Design the front housing of a 400 V, 125 A four-pole contactor. Zero is its centre on the mounting plate, z outwards, in mm.

- Base: rim at z = 16, 90 x 133. M4 screws at (±35, ±62), 2.9 mm screws at (26, 62) and (-26, -62). The coil former's 30 wide tongues need holding down at z = 16. Two 10 x 3 coil tags lie on the +y tongue at x = ±7.5 and leave at that end.
- Carrier: 82.6 x 35, rests against a deck at z = 66 with 40 N. Its 17.4 x 10 towers pass through at x = ±10.75 and ±32.25, each with its pair of contact bridges already in, 11.6 wide and 38 long.
- Both ends of each pole: a 12 x 5 contact with a 1.5 tip lies at z = 68.5, with an M4 screw at y = ±23.5. A 17.6 x 16 terminal cage floats at y = ±44, from z = 55 to 103. 35 mm² cables enter endways, in front of the contact and behind it. An arc chute, 18.4 wide and 25 high, stands at z = 68.5 from y = ±8.8 to ±29.
- Cover: z = 108, 2.9 mm screws at (±41.3, ±32.5).
- Interlock pin: 10 x 12, at z = 52.9, between contactors at 90 pitch.

Arc gas must leave away from the user. 2,000 yearly.

The housing keeps four live poles apart, with the magnet behind them, so it is one insulating moulding in PBT-GF30 V0. A 2.5 mm deck separates the magnet's room from four arc chambers. Their mouths are 19.5 mm wide at the 21.5 mm pitch, which leaves 2 mm walls there.

A 1.9 mm wall, slotted for the contact, parts each chamber from its terminal. The contact's window in the end wall is 6.7 mm high, so that the 5 mm strip slides in from the end with its 1.5 mm tip already on.

Each break has its own gas duct: a 17.8 x 3 mm shaft runs back from the chamber to an 18.4 x 6 mm vent under the terminal's well. Gas leaves at the ends, behind the terminals. The 12 mm contact lies across the shaft's mouth and leaves 2.9 x 3 mm open on either side, 17 mm² in all; at the outer poles the boss of a cover screw cuts this to about 10 mm². A breaking test must show that this is enough. Until the carrier is back against the deck, gas can also pass between each pole's two contacts, through some 12 x 18 mm of the opening for the bridges, into the magnet's room, where the heads of the contact screws are live. The test must also show that no arc strikes between the poles there.

Two ribs press the coil former's tongues onto the base. Both side walls have a 12.4 x 10.3 mm window for the pin, so one moulding serves on either side. Two slides form these windows, two more the vents and cable mouths.

The model, in build123d:

```python
"""Contactor housing. The magnet's room under a deck, four arc chambers over it. Each break vents by a duct of its own, behind its terminal."""

from math import cos, radians, sin, tan
from build123d import *

DRAFT = 0.5
UNIT_W = 90
UNIT_L = 112
FOOT_L = 133
POLE_PITCH = 21.5
POLES = [POLE_PITCH * (i - 1.5) for i in range(4)]
CASE_WALL = 2.5
BASE_H = 16
FLANGE_T = 3
FOOT_Y = 62
FOOT_SCREWS = [(x, y) for x in (-35, 35) for y in (-FOOT_Y, FOOT_Y)]
BASE_SCREWS = [(26, FOOT_Y), (-26, -FOOT_Y)]
STACK = 30
CHEEK = (46, STACK + 28, 4)
TAG_XS = (-7.5, 7.5)
TAG_W = 10
TAG_T = 3
CARRIER_W = 82.6
CARRIER_Z = 54.5
SLOPE, SLOPE_ANGLE = 3, radians(35)  # to the stroke: it moves the locking pin up to a friction of 0.52
SLOPE_TOP = CARRIER_Z + SLOPE / tan(SLOPE_ANGLE)
DECK_Z = 66
HOUSING_H = 108
CHAMBER_Z = DECK_Z + CASE_WALL
CHAMBER_W, STOP_Y, STOP_T = POLE_PITCH - 2, 33.4, 1.9  # a wall parts each chamber from its terminals and stops the cables
VENT, VENT_Z, SHAFT, SHAFT_Y = (18.4, 6), 49.5, (17.8, 3), 31.5
ROOM, CEILING_Z = (UNIT_W - 2 * CASE_WALL, UNIT_L - 2 * CASE_WALL, 1.5), VENT_Z - VENT[1] / 2 - 2
UPPER_ROOM = (ROOM[0], 2 * SHAFT_Y - SHAFT[1] - 2.6)  # between the vent shafts
STRAP_W = 12
STRAP_T = 5
STRAP_SCREW_Y = 23.5
TIP_T = 1.5
BRIDGE_L = 38
TOWER = (17.4, 10)
CHUTE = (18.4, 25)
CHUTE_FROM = 8.8
LUG_L = 16
LUG_Y = 44
WELL_Z = 54.5
CABLE_ROOM = 9.5
COVER_SCREWS = [(x, y) for y in (32.5, -32.5) for x in (-41.3, 41.3)]
ROLLER_D, ROLLER_L, ROLLER_TRAVEL = 10, 12, 1.7  # the locking pin; its travel ends on the open carrier's slope
ROLLER_Z = SLOPE_TOP - (ROLLER_D / 2 - ((UNIT_W - CARRIER_W) / 2 - ROLLER_TRAVEL) * cos(SLOPE_ANGLE)) / sin(SLOPE_ANGLE)
ROLLER_WINDOW, ROLLER_WINDOW_AT = (ROLLER_L + 0.4, ROLLER_D + 0.3), [(0, ROLLER_Z + 0.1)]
PILOT_29 = 2.4


def drafted(sketch, plane, amount, angle, mode=Mode.ADD):
    """Extrudes a sketch from its plane, with draft on the sides."""
    bodies = extrude(sketch, amount, dir=plane.z_dir, mode=Mode.PRIVATE).solids()
    if angle:
        bodies = [body.draft(body.faces() - body.faces().filter_by(plane), plane, angle if amount > 0 else -angle) for body in bodies]
    add(bodies, mode=mode)


def pad(size, start, end, at=((0, 0),), draft=0, plane=Plane.XY, mode=Mode.ADD):
    """Extrudes a circle (d) or a rectangle (w, h[, r]) at each place; draft narrows it toward its end."""
    with BuildSketch(plane.offset(start)) as outline:
        with Locations(*at):
            if not isinstance(size, tuple):
                Circle(size / 2)
            elif len(size) == 2:
                Rectangle(*size)
            else:
                RectangleRounded(*size)
    drafted(outline.sketch, plane.offset(start), end - start, draft, mode)


def pocket(*sizes, **more):
    pad(*sizes, **more, mode=Mode.SUBTRACT)


def grown(size, by):
    """The same outline, larger all round."""
    if not isinstance(size, tuple):
        return size + 2 * by
    return (size[0] + 2 * by, size[1] + 2 * by, *[max(r + by, 0.5) for r in size[2:]])


def pole_ends(y):
    return [(x, s * y) for s in (1, -1) for x in POLES]


def end_openings(side, mode=Mode.SUBTRACT):
    """In one end of the housing: the vents, the cable mouths, and the windows that carry the straps' ends."""
    passage = STRAP_T + TIP_T + 0.2
    for size, z, reach, draft in ((VENT, VENT_Z, SHAFT_Y - SHAFT[1] / 2, DRAFT),
                                  ((CABLE_ROOM + 0.2, 2 * CABLE_ROOM + STRAP_T), CHAMBER_Z + STRAP_T / 2, LUG_Y + LUG_L / 2, DRAFT),
                                  ((STRAP_W + 0.2, passage), CHAMBER_Z + passage / 2, LUG_Y + LUG_L / 2, 0)):
        pad(size, -side * UNIT_L / 2, -side * reach, [(x, z) for x in POLES], draft, Plane.XZ, mode)


middles, vent_top = [(x, 0) for x in POLES], VENT_Z + VENT[1] / 2
with BuildPart() as housing:
    pad((UNIT_W, UNIT_L), BASE_H, HOUSING_H, draft=DRAFT)
    pad((26, FOOT_L, 2), BASE_H, BASE_H + FLANGE_T, [(-31, 0), (31, 0)], DRAFT)
    pocket(ROOM, BASE_H, CEILING_Z, draft=DRAFT)
    pocket(UPPER_ROOM, BASE_H, DECK_Z, draft=DRAFT)
    pad((CASE_WALL, (UNIT_L - CHEEK[1]) / 2 - 2), CEILING_Z, BASE_H, [(0, s * (UNIT_L + CHEEK[1]) / 4) for s in (-1, 1)], DRAFT)
    pocket((TAG_W + 0.6, 8), BASE_H, BASE_H + TAG_T + 0.1, [(x, UNIT_L / 2) for x in TAG_XS], 3)
    pocket((CHAMBER_W, 2 * STOP_Y), HOUSING_H, CHAMBER_Z, middles, DRAFT)
    pocket((CHAMBER_W, LUG_L + 1.4), HOUSING_H, WELL_Z, pole_ends(LUG_Y), DRAFT)
    pocket(SHAFT, CHAMBER_Z, vent_top - 1, pole_ends(SHAFT_Y), DRAFT)
    pad((4 * POLE_PITCH, 3), CHAMBER_Z, CHAMBER_Z + CHUTE[1], [(0, s * (CHUTE_FROM - 1.7)) for s in (-1, 1)], DRAFT)  # ribs between tower and chutes
    pocket((STRAP_W + 1.1, BRIDGE_L + 1.2), CHAMBER_Z + CHUTE[1], DECK_Z, middles, DRAFT)  # the carrier comes through with its bridges
    pocket(grown(TOWER, 0.3), DECK_Z, CHAMBER_Z, middles)
    pocket((STRAP_W + 0.2, 2 * STOP_T), CHAMBER_Z, HOUSING_H, pole_ends(STOP_Y + STOP_T / 2), -DRAFT)
    pad(6, vent_top - 1, HOUSING_H, COVER_SCREWS, DRAFT)
    pocket(PILOT_29 + 0.1, HOUSING_H, HOUSING_H - 14, COVER_SCREWS, DRAFT)
    pocket(4.4, DECK_Z, CHAMBER_Z, pole_ends(STRAP_SCREW_Y))
    end_openings(1)
    end_openings(-1)
    pocket(4.6, BASE_H, BASE_H + FLANGE_T, FOOT_SCREWS)
    pocket(3.2, BASE_H, BASE_H + FLANGE_T, BASE_SCREWS)
    pocket(ROLLER_WINDOW, -UNIT_W, UNIT_W, ROLLER_WINDOW_AT, plane=Plane.YZ)

result = housing.part
```
